- Carries one pair of swinging wheel arms and forms a section of a small rover's body. Datum: middle of the frame, z = 0 at its underside, x along travel.
- Arms: pivots along x at y = ±30, z = 10. Arm ends lie at x = ±37.7. Each pivot screw has a 5.75 mm shoulder, 2.6 mm long, between arm end and head.
- Each arm is a 30 mm tube running outward; it stands 8° below level and swings 35° up and 20° down.
- Arm stops need a face at z = 38: near x = ±10, y = ±20, and at an edge at y = ±37.
- Spring anchors: M3 at y = ±31.3, z = 28.
- Neighbouring sections meet it at x = ±40: M4 bolts at y = 0 and ±50, z = 10 and 30; 3.7 mm pegs at y = ±50, z = 20.
- On top, at z = 40: M3 feet at multiples of 10 mm, and two grommets for 8 mm holes at x = ±20.
- Loads: 19 N a wheel, 91 mm from the pivot; 167 N at an anchor.
- Dry, dusty sites. 30 a year.

Each arm needs a bearing at both ends, so the frame is a channel: a top with two walls folded down, 80 x 120 x 40 mm. I cut it by laser from 2 mm 5052-H32, which takes a 2 mm inside bend, and anodise it.

A 2 mm wall leaves the screw's 2.6 mm shoulder 0.3 mm of play on each side. At an anchor, 167 N on a 3 mm bolt is 167 / (3 × 2) = 28 MPa of bearing pressure, which is little for this alloy.

The top is cut away from y = ±37 outward over 48 mm, which lets the 30 mm tubes rise through it. The inner edges of these notches are the upper stops. The underside of the top, at z = 38, takes the lower stops, and I leave out the grid holes there so that they land on whole metal.

Elsewhere 4 mm holes at 10 mm pitch take the M3 feet and the pegs. Every hole is cut in the flat. Both walls are alike, so one blank serves all three axles.

The model, in CadQuery:

```python
"""Axle frame. Here z = 0 is the underside of the top, 38 mm above the brief's datum."""

from math import cos, radians, sin
import cadquery as cq

PLATE, PLATE_R = 2, 2  # thickness, inside bend radius
GRID, GRID_HOLE, M3_HOLE, M4_HOLE = 10, 4, 3.4, 4.5
BODY_H = 40
FRAME_L, FRAME_W, CORNER_R = 80, 120, 5
NOTCH_L, NOTCH_Y = 48, 37  # the notches that the arms rise into
JOINT_Y, JOINT_Z = 50, (10, 30)  # segment bolts, above the underside: four outer ones at the middle frame, two on the centre line at each end frame
GROMMET_HOLE = 8
LEAD_X = 20
PIVOT_Y, PIVOT_H = 30, 10
PIVOT_HOLE = 6
EYE_R = 18
EYE_LEAN = 4
EYE_Y, EYE_H = PIVOT_Y + EYE_R * sin(radians(EYE_LEAN)), PIVOT_H + EYE_R * cos(radians(EYE_LEAN))
HORN_SEATS = [(x, y) for x in (-GRID, GRID) for y in (-2 * GRID, 2 * GRID)]  # the frames have no grid holes where the arms' lower stops land
SIDES = (-1, 1)
SETBACK = PLATE + PLATE_R
WALL_BOTTOM = PLATE - BODY_H


def steps(limit, pitch=GRID):
    """Places on the grid from -limit to limit."""
    return [pitch * k for k in range(-int(limit // pitch), int(limit // pitch) + 1)]


def wall_holes(half):
    """The three rows of holes of a wall, as {(y, height): diameter}."""
    holes = {(y, z): GRID_HOLE for z in (GRID, 2 * GRID, 3 * GRID) for y in steps(half)}
    return holes | {(y, z): M4_HOLE for z in JOINT_Z for y in (-JOINT_Y, 0, JOINT_Y)}


def off_pivot(holes):
    """Without the lowest and the highest hole in line with each pivot: the pivot and the spring anchor go there."""
    return {(y, z): d for (y, z), d in holes.items() if abs(y) != PIVOT_Y or z == 2 * GRID}


def pierced(body, plane, holes, depth, both=False):
    """A body with round holes, given as {(x, y): diameter} on the plane."""
    for d in sorted(set(holes.values())):
        places = [place for place, size in holes.items() if size == d]
        body = body.cut(plane.pushPoints(places).circle(d / 2).extrude(depth, both=both))
    return body


def axle_frame():
    # The bent sheet, with rounded free corners
    inside = (
        cq.Workplane("XY", origin=(0, 0, WALL_BOTTOM))
        .box(FRAME_L - 2 * PLATE, FRAME_W, BODY_H - PLATE, centered=(True, True, False))
        .edges("|Y and >Z")
        .fillet(PLATE_R)
    )
    body = (
        cq.Workplane("XY", origin=(0, 0, WALL_BOTTOM))
        .box(FRAME_L, FRAME_W, BODY_H, centered=(True, True, False))
        .edges("|Y and >Z")
        .fillet(SETBACK)
        .cut(inside)
        .edges("|X and <Z")
        .fillet(CORNER_R)
    )

    # The notches in the top
    notches = (
        cq.Workplane("XY")
        .pushPoints([(0, side * FRAME_W / 2) for side in SIDES])
        .box(NOTCH_L, FRAME_W - 2 * NOTCH_Y, PLATE, centered=(True, True, False))
        .edges("|Z")
        .fillet(PLATE)
    )
    body = (
        body.cut(notches)
        .edges("|Z")
        .filter(lambda e: abs(e.Center().y) > FRAME_W / 2 - 1 and abs(e.Center().x) < NOTCH_L / 2 + 1)
        .fillet(CORNER_R)
    )

    grid = {(x, y): GRID_HOLE for x in steps(30) for y in steps(50) if (abs(y) < NOTCH_Y or abs(x) > NOTCH_L / 2) and (x, y) not in HORN_SEATS}
    grid |= {(side * LEAD_X, 0): GROMMET_HOLE for side in SIDES}
    body = pierced(body, cq.Workplane("XY"), grid, PLATE)

    holes = off_pivot(wall_holes(50)) | {(side * y, z): d for y, z, d in ((PIVOT_Y, PIVOT_H, PIVOT_HOLE), (EYE_Y, EYE_H, M3_HOLE)) for side in SIDES}
    return pierced(body, cq.Workplane("YZ", origin=(0, 0, WALL_BOTTOM)), holes, FRAME_L, both=True)


result = axle_frame()
```
